Between a motor's coils and the ends of its steel stack we need an insulating piece, 24,000 a year, good for 400 V with 3 mm from wire to iron, and for 155 °C. From the stack's end face and axis it meets twelve teeth 6 mm wide with slots from 21 to 32.8 mm out, three 2 mm holes at 33.5 mm radius (0, 120, 240 degrees, all angles being counted from the middle of a tooth), and a housing bore of 73 mm at one end of the motor and 74 mm at the other; the stack's own bore, in which the rotor turns, is 39.6 mm. Each slot has a liner of 0.25 mm insulating film, which stands 3 mm out of the stack at each end and keeps the wire off the iron inside the slot. Coils are wound over it by needle, and at one end their wires wrap on 24 pins (0.8 mm shank, 0.95 mm star, 11 mm long) at 32.9 mm out and 1.8 mm either side of each tooth's centre, which enter a wiring board 12 mm above the stack, 70.7 mm across with 1.6 mm notches at 75, 195 and 315 degrees.

I mould it in PPS-GF40, which stands 155 °C and solder heat, and use one shape for both ends so that a single mould does. At 72.4 mm it fits the smaller bore.

The plate is 3 mm thick, which is the required distance from wire to iron, and has the stack's slots cut through it. Over each tooth a sloped crown rounds the coil's path. It is hollowed from below to avoid a thick lump. A 1 mm guard stands in front of each coil and a post behind it, both up to 7.5 mm, to hold the turns between them.

Each post has two blind 0.86 mm holes, 3 mm deep. The pin's shank is free in them and only its star bites, by about 0.05 mm a side, which spares the brittle post.

Three tapered pegs enter the stack. Three pillars carry the board at 12 mm, and their tips end 0.5 mm above the pins, so the board is guided before it meets them.

The model, in CadQuery:

```python
"""End insulator."""

from math import atan2, cos, degrees, hypot, radians, sin, tan
import cadquery as cq

STATOR_BORE = 39.6
TEETH = 12
PITCH = 360 / TEETH
TOOTH_W, SLOT_TOP, SLOT_BOTTOM, SLOT_MOUTH, SLOT_R = 6, 21, 32.8, 2.6, 0.8
PEG_CIRCLE_R, PEG_HOLE_D = 33.5, 2
CREEPAGE = 3  # from wire to iron, for 400 V
INSULATOR_D, INSULATOR_T, INSULATOR_WALL, INSULATOR_H, CROWN_H = 72.4, CREEPAGE, 1.7, 7.5, 1
GUARD_T, GUARD_W, GUARD_H, POST_FROM = 1, 8.4, 7.5, 31.7
PILLAR_W, PILLAR_H, PILLAR_ANGLE, BOARD_PEG_H = 4, 12, 75, 4
COIL_FROM = SLOT_TOP + SLOT_R
COIL_TO = POST_FROM - 0.1
TERMINAL_DEPTH = 3
TERMINAL_AT = 32.9
TERMINAL_PITCH = 3.6
TERMINAL_SEAT_D = 0.86
BOARD_D = INSULATOR_D - INSULATOR_WALL
NOTCH_D = 1.6


def polar(r, angle):
    return r * cos(radians(angle)), r * sin(radians(angle))


def cones(places, d_low, z_low, d_high, z_high):
    """Drafted bosses, pegs or cores."""
    cone = cq.Solid.makeCone(d_low / 2, d_high / 2, z_high - z_low)
    return (
        cq.Workplane("XY", origin=(0, 0, z_low))
        .pushPoints(places)
        .eachpoint(lambda loc: cone.moved(loc), True)
    )


def beside_tooth(along, across):
    """A point of the slot that lies on the x axis, measured along and across the tooth below it."""
    c, s = polar(1, PITCH / 2)
    return along * c + across * s, across * c - along * s


def room_beside_tooth(along, gap):
    """From a tooth's centre line to where a gap is left in the middle of the slot."""
    return along * tan(radians(PITCH / 2)) - gap / 2 / cos(radians(PITCH / 2))


def slot_wall(gap, inset, end):
    """Corners of a slot's wall, from one tooth tip round to the other; the two ends lie a gap apart and run on to x = end."""
    top, flank, bottom = SLOT_TOP + inset, TOOTH_W / 2 + inset, SLOT_BOTTOM - inset
    side = [(end, -gap / 2), beside_tooth(top, room_beside_tooth(top, gap)), beside_tooth(top, flank), beside_tooth(bottom, flank)]
    return [*side, (bottom / cos(radians(PITCH / 2)), 0), *[(x, -y) for x, y in side[::-1]]]


SLOT = slot_wall(SLOT_MOUTH, 0, STATOR_BORE / 2 - 1)


def slots(height):
    # the corners of the mouth stay sharp
    slot = (
        cq.Workplane("XY")
        .polyline(SLOT)
        .close()
        .extrude(height)
        .edges("|Z")
        .filter(lambda e: abs(abs(e.Center().y) - SLOT_MOUTH / 2) > 0.01)
        .fillet(SLOT_R)
        .val()
    )
    return (
        cq.Workplane("XY")
        .polarArray(0, PITCH / 2, 360, TEETH)
        .eachpoint(lambda loc: slot.moved(loc), True)
    )


PEGS = [polar(PEG_CIRCLE_R, 120 * k) for k in range(3)]
BOARD_PEGS = [polar(BOARD_D / 2, PILLAR_ANGLE + 120 * k) for k in range(3)]
TERMINALS = [(TERMINAL_AT, TERMINAL_PITCH / 2), (TERMINAL_AT, -TERMINAL_PITCH / 2)]  # a coil's start and its finish


def crown_cores():
    """They hollow the insulator's crowns from the stack's side."""
    core = cq.Sketch().rect(COIL_TO - COIL_FROM, TOOTH_W / 2).vertices().fillet(0.5)
    return (
        cq.Workplane("XY")
        .polarArray((COIL_FROM + COIL_TO) / 2, 0, 360, TEETH)
        .placeSketch(core)
        .extrude(INSULATOR_T - CROWN_H, taper=2)
    )


def make_end_insulator():
    """Covers the stack's end and backs the liners' overhang: a crown under each coil, a guard before it, a terminal post behind it."""
    wall_h = INSULATOR_H - INSULATOR_T
    inner_d = INSULATOR_D - 2 * INSULATOR_WALL
    bore_corner_r = (SLOT_TOP - GUARD_T) / cos(radians(PITCH / 2))

    base = (
        cq.Workplane("XY")
        .circle(INSULATOR_D / 2)
        .polyline([polar(bore_corner_r, PITCH * (k + 0.5)) for k in range(TEETH)])
        .close()
        .extrude(INSULATOR_T)
        .cut(slots(INSULATOR_T))
    )
    wall = (
        cq.Workplane("XZ")
        .polyline([
            (inner_d / 2, INSULATOR_T),
            (INSULATOR_D / 2, INSULATOR_T),
            ((INSULATOR_D - 0.1) / 2, INSULATOR_H),
            ((inner_d + 0.1) / 2, INSULATOR_H),
        ])
        .close()
        .revolve(360, (0, 0, 0), (0, 1, 0))
    )
    insulator = (
        base.union(wall)
        .edges("%CIRCLE")
        .filter(lambda e: abs(e.radius() - inner_d / 2) < 0.01)
        .fillet(0.45)
    )

    guards = (
        cq.Workplane("XY", origin=(0, 0, INSULATOR_T))
        .polarArray(SLOT_TOP - GUARD_T / 2, 0, 360, TEETH)
        .rect(GUARD_T, GUARD_W)
        .extrude(GUARD_H - INSULATOR_T, taper=0.6)
    )
    crowns = (
        cq.Workplane("XY", origin=(0, 0, INSULATOR_T))
        .polarArray((COIL_FROM + COIL_TO) / 2, 0, 360, TEETH)
        .rect(COIL_TO - COIL_FROM - 0.2, TOOTH_W - 0.2)
        .extrude(CROWN_H, taper=42)
    )
    posts = (
        cq.Workplane("XY", origin=(0, 0, INSULATOR_T))
        .polarArray((POST_FROM + BOARD_D / 2) / 2, 0, 360, TEETH)
        .rect(BOARD_D / 2 - POST_FROM, TOOTH_W - 0.1)
        .extrude(wall_h, taper=0.6)
    )
    insulator = insulator.union(guards).union(crowns).union(posts)

    for x, y in TERMINALS:
        seats = (
            cq.Workplane("XY", origin=(0, 0, INSULATOR_H))
            .polarArray(hypot(x, y), degrees(atan2(y, x)), 360, TEETH)
            .circle(TERMINAL_SEAT_D / 2)
            .extrude(-TERMINAL_DEPTH)
        )
        insulator = insulator.cut(seats)

    insulator = insulator.cut(crown_cores())
    insulator = insulator.union(cones(PEGS, PEG_HOLE_D - 0.4, -2.5, PEG_HOLE_D - 0.2, 0))

    # three pillars carry the board, and their pegs lead it onto the terminal pins
    pillars = (
        cq.Workplane("XY", origin=(0, 0, INSULATOR_H))
        .polarArray(BOARD_D / 2 - 0.04, PILLAR_ANGLE, 360, len(BOARD_PEGS))
        .rect(INSULATOR_WALL - 0.2, PILLAR_W)
        .extrude(PILLAR_H - INSULATOR_H, taper=0.6)
    )
    return insulator.union(pillars).union(
        cones(BOARD_PEGS, NOTCH_D - 0.3, PILLAR_H, NOTCH_D - 0.6, PILLAR_H + BOARD_PEG_H)
    )


result = make_end_insulator()
```
